At each end of a lifting door, the curved roof sheet meets the end frame in a welded edge that people could knock their heads or hands on. Cover it with a soft rim that completes the door's outline.

Distances are from the cell's centreline, heights from the floor. The door's outline leans in by 3.5° from 1,133 mm out at 1,885 mm high, turns a corner of radius 135 mm, and runs up at 5° to 860 mm out, 2,111 mm high. The metal lies 11 mm inside that line. Between 1,885 and 1,915 mm high it lies 22 mm inside. The end frame is 2 or 3 mm thick. From 1,915 mm up the roof sheet continues behind it, so there is ample width to sit on there. Below that, a window pane begins 11.5 mm from the door's end.

The door swings up by 90° about a hinge 884 mm out and 2,080 mm high. Its front end passes a fixed wall, whose edge is 850 mm out.

The rim meets cleaning foam, hot water and cold air daily. We need 100 a year.

A hundred a year is too few for a rubber mould, and a straight extruded profile would pull away from the tight corner. So the rim is cut flat from 10 mm EPDM sheet, already in its curved shape, and lies in place without tension. EPDM stands up to hot water and alkaline foam.

The strip is 11 mm high, which fills the step up to the door's outline. Its 10 mm width covers the end frame's edge and leaves 7 or 8 mm on the roof sheet, so the adhesive holds on both parts and the weld is hidden.

At the lower end the strip thickens to a foot 22 mm deep and 30 mm high. The foot fills the deeper recess and closes the end of the roof sheet. The upper tip slopes down to 1 mm high at its end and is rounded with 20 mm, so that it offers no corner to catch. The slope also takes it past the fixed wall at the door's front end, whose edge is 34 mm from the hinge. A tip of full height, rounded with 10 mm, would swing 34.5 mm from the hinge and rub; this one swings 31.9 mm and passes with 2 mm to spare. It still covers the metal right to its end, 860 mm out, which lies 31.2 mm from the hinge. The same strip, turned round, fits all four door ends.

CAD program (build123d, mm):

```python
"""Corner strip."""

import math
from build123d import *

HALF_WIDTH = 1195
BOTTOM = 165
ROOF_SLOPE = 5
DOOR_EDGE = 860
DOOR_TOP = 2111
KNEE, FLANK_SLOPE, CROWN_RADIUS = 872, 3.5, 135
STRIP, CORNER_STRIP, STRIP_END, STRIP_BLOCK = 11, 10, 1885, 1915
Y = Vector(0, 1, 0)


def outline(corners):
    """A face from corners (x, y); a third number rounds the corner, or chamfers it if negative."""
    points, runs, edges = [Vector(c[0], c[1]) for c in corners], [], []
    for k, (corner, p) in enumerate(zip(corners, points)):
        back, on = (points[k - 1] - p).normalized(), (points[(k + 1) % len(points)] - p).normalized()
        r, half = corner[2] if len(corner) > 2 else 0, math.radians(back.get_angle(on)) / 2
        if r > 0:
            runs.append((p + back * (r / math.tan(half)), p + (back + on).normalized() * (r / math.sin(half) - r), p + on * (r / math.tan(half))))
        else:
            runs.append((p - back * r, p - on * r) if r else (p,))
    for a, b in zip(runs, runs[1:] + runs[:1]):
        if len(a) > 1:
            edges.append(Edge.make_three_point_arc(*a) if len(a) == 3 else Edge.make_line(*a))
        if (b[0] - a[-1]).length > 1e-6:
            edges.append(Edge.make_line(a[-1], b[0]))
    face = Face(Wire(edges))
    return face if face.normal_at().Z > 0 else -face


def along_y(face, y0, y1, mode=Mode.ADD):
    """Extrudes a sketch drawn in x and z."""
    extrude(Pos(0, y0, 0) * (Plane.XZ * face), y1 - y0, dir=Y, mode=mode)


def slope(degrees):
    return math.tan(math.radians(degrees))


def flank(z, inset=0):
    """The point at height z on the tapered side of the doors, or on a line that far inside it."""
    return HALF_WIDTH - (z - KNEE) * slope(FLANK_SLOPE) - inset / math.cos(math.radians(FLANK_SLOPE)), z


def crown(x, inset=0):
    return x, DOOR_TOP - (x - DOOR_EDGE) * slope(ROOF_SLOPE) - inset / math.cos(math.radians(ROOF_SLOPE))


def corner(inset=0):
    """Where crown and flank meet, with the radius there."""
    z = crown(flank(0, inset)[0], inset)[1] / (1 - slope(ROOF_SLOPE) * slope(FLANK_SLOPE))
    return *flank(z, inset), CROWN_RADIUS - inset


def knee(inset=0):
    return HALF_WIDTH - inset, KNEE - inset * slope(FLANK_SLOPE / 2)


def door_edge():
    """The outer edge of the door's end frame, from the bottom up; it is set back under the corner strip."""
    return [(HALF_WIDTH, BOTTOM, 4), knee(), flank(STRIP_END), flank(STRIP_END, 2 * STRIP), flank(STRIP_BLOCK, 2 * STRIP), flank(STRIP_BLOCK, STRIP), corner(STRIP)]


with BuildPart() as strip:
    inside = [*door_edge()[3:], crown(DOOR_EDGE, STRIP)]
    tip = [crown(DOOR_EDGE, STRIP - 1), (*crown(DOOR_EDGE + 10), 20)]  # it keeps within 32 of the door's hinge, to pass the fixed wall
    along_y(outline([flank(STRIP_END), *inside, *tip, corner()]), -CORNER_STRIP / 2, CORNER_STRIP / 2)

result = strip.part
```
